- Job: bolts a small electric gripper to a machine and guides its lead out. Datum: plate centre, heights from the underside; x points toward the lead's exit.
- Machine side: four M5 screws on a 38 mm square, 8 mm centring sleeves reaching 1.7 mm in. Nothing may stand above this face.
- Gripper side: four M3 cap screws at (±8, ±20.5); two 3 mm dowels at (2, ±20), standing up 3.5 mm. The joint must be bare metal round the four screws, to bond plate and gripper.
- Lead: 7.2 mm, already plugged in when this part goes on. Axis at height 2, leaving at +x. Its 8 mm shield ferrule lies from x -14.5 to -8 and needs electrical contact.
- A clamp below draws the ferrule up with two M2 screws at (-11, ±6). Loose wires spread 20 mm wide from x -14.5 to -22.
- Load: 27 Nm about x at the machine face.
- Room: 55 x 55 mm, 8 mm high.
- 600 a year, indoors.

The load is modest: 27 Nm over two pairs of M5 screws 38 mm apart is about 360 N a screw. The lead sets the form. I mill the plate from 6061 flat bar in two set-ups and anodise it black, with the ferrule's bed masked bare for the shield, and the underside round the four M3 holes for the bond to the gripper.

It is 50 mm square and 7 thick, with corners cut 4 mm. Seats 3.5 deep sink the M3 heads and leave 3.5 mm under them.

Because the lead is already connected, the plate can't be threaded over it. From x -8 outward it is slit right through, with a round inner end, and drops over the 7.2 mm lead. The slit is 8 mm wide, and 7.4 at the bottom from about x -2.5 on. Further in, the ferrule's round bed lies under a closed skin, 1 mm thick over the crown. A pocket 22 mm wide in front of that gives the wires room to part.

CAD program (build123d, mm):

```python
"""Flange. Its underside lies at z = 52, so a height in the brief is z - 52 here."""

import math
from build123d import *

LENGTH = 50
FLANGE_Z = 52
TOP_Z = 59
BEVEL = 4  # flange corners
CLEAR = {1.6: 1.8, 2: 2.2, 3: 3.4}
HEAD_SEAT_D, HEAD_SEAT_DEPTH = 6, 3.5  # counterbore for ISO 4762 M3
LEAD = 0.3  # lead-in chamfer
POINT_ANGLE, REAM_STOCK, REAM_RUN = 140, 0.2, 0.6
CORNER_R = 2.5  # milled inside corners
GRID, MOUNT_D, SLEEVE_D, SLEEVE_DEPTH = 38, 5.3, 8, 1.8
TIE_SCREWS = [(x, y) for x in (-8, 8) for y in (-20.5, 20.5)]
SLOT_W, SLOT_X, CABLE_Z = 8, -4, 54
CLAMP_X, CLAMP_SPAN, CLAMP_SEAT_D, CLAMP_SEAT_DEPTH = -11, 12, 4.3, 2.4
WIRE_ROOM_X, WIRE_ROOM_W = (-22.8, -14.5), 22
THROAT_W = 7.4  # lets the flange down over the cable
FLANGE_DOWELS = [(2, -20), (2, 20)]
DOWEL_D = 3
DOWEL_SEAT = 4
DOWEL_PLAY = 0.03
MAX_Z = (Align.CENTER, Align.CENTER, Align.MAX)
REAR = (0, 90, 0)
UNDER = (180, 0, 0)


def point(d):
    """Height of a drill's point."""
    return d / 2 / math.tan(math.radians(POINT_ANGLE / 2))


def bore(d, depth, lead=0):
    """A flat-bottomed hole at the current locations, with a lead-in."""
    Cylinder(d / 2, depth, align=MAX_Z, mode=Mode.SUBTRACT)
    if lead:
        Cone(d / 2, d / 2 + lead, lead, align=MAX_Z, mode=Mode.SUBTRACT)


def drilled(d, depth):
    bore(d, depth)
    with Locations((0, 0, -depth)):
        Cone(0, d / 2, point(d), align=MAX_Z, mode=Mode.SUBTRACT)


def reamed(d, depth, lead=LEAD):
    bore(d, depth, lead)
    drilled(round(d - REAM_STOCK, 1), depth + REAM_RUN)


def panel(xs, ys, r=0, mode=Mode.ADD):
    """A rectangle between the given limits in the current sketch."""
    with Locations((sum(xs) / 2, sum(ys) / 2)):
        if r:
            RectangleRounded(abs(xs[1] - xs[0]), abs(ys[1] - ys[0]), r, mode=mode)
        else:
            Rectangle(abs(xs[1] - xs[0]), abs(ys[1] - ys[0]), mode=mode)


def block(xs, ys, zs, mode=Mode.ADD):
    with Locations((sum(xs) / 2, sum(ys) / 2, sum(zs) / 2)):
        Box(abs(xs[1] - xs[0]), abs(ys[1] - ys[0]), abs(zs[1] - zs[0]), mode=mode)


def both(size):
    return -size / 2, size / 2


def cable_bed(x0, x1, z):
    """The round way that the cable lies in."""
    with Locations(Location(((x0 + x1) / 2, 0, z), REAR)):
        Cylinder(SLOT_W / 2, x1 - x0, mode=Mode.SUBTRACT)


with BuildPart() as flange:
    with BuildSketch(Plane.XY.offset(FLANGE_Z)) as outline:
        Rectangle(LENGTH, LENGTH)
        chamfer(outline.vertices(), BEVEL)
    extrude(amount=TOP_Z - FLANGE_Z)
    with BuildSketch(Plane.XY.offset(CABLE_Z)):
        with Locations((SLOT_X + LENGTH / 2, 0)):
            SlotCenterToCenter(LENGTH, SLOT_W)
    extrude(amount=TOP_Z - CABLE_Z, mode=Mode.SUBTRACT)
    cable_bed(sum(WIRE_ROOM_X) / 2, LENGTH, CABLE_Z)
    block((SLOT_X, LENGTH), both(THROAT_W), (FLANGE_Z, CABLE_Z), Mode.SUBTRACT)
    # The cable runs on under the skin to its clamp
    block((sum(WIRE_ROOM_X) / 2, SLOT_X), both(SLOT_W), (FLANGE_Z, CABLE_Z), Mode.SUBTRACT)
    with Locations((SLOT_X, 0, CABLE_Z)):
        bore(SLOT_W, CABLE_Z - FLANGE_Z)
    with BuildSketch(Plane.XY.offset(FLANGE_Z)):
        panel(WIRE_ROOM_X, both(WIRE_ROOM_W), CORNER_R)
    extrude(amount=CABLE_Z + SLOT_W / 2 - FLANGE_Z, mode=Mode.SUBTRACT)
    with Locations((0, 0, TOP_Z)):
        with GridLocations(GRID, GRID, 2, 2):
            CounterBoreHole(MOUNT_D / 2, SLEEVE_D / 2, SLEEVE_DEPTH)
        with Locations(*TIE_SCREWS):
            CounterBoreHole(CLEAR[3] / 2, HEAD_SEAT_D / 2, HEAD_SEAT_DEPTH)
        with Locations(*[(CLAMP_X, y) for y in both(CLAMP_SPAN)]):
            CounterBoreHole(CLEAR[2] / 2, CLAMP_SEAT_D / 2, CLAMP_SEAT_DEPTH)
    with Locations(*[Location((x, y, FLANGE_Z), UNDER) for x, y in FLANGE_DOWELS]):
        reamed(DOWEL_D + DOWEL_PLAY, DOWEL_SEAT)

result = flange.part
```
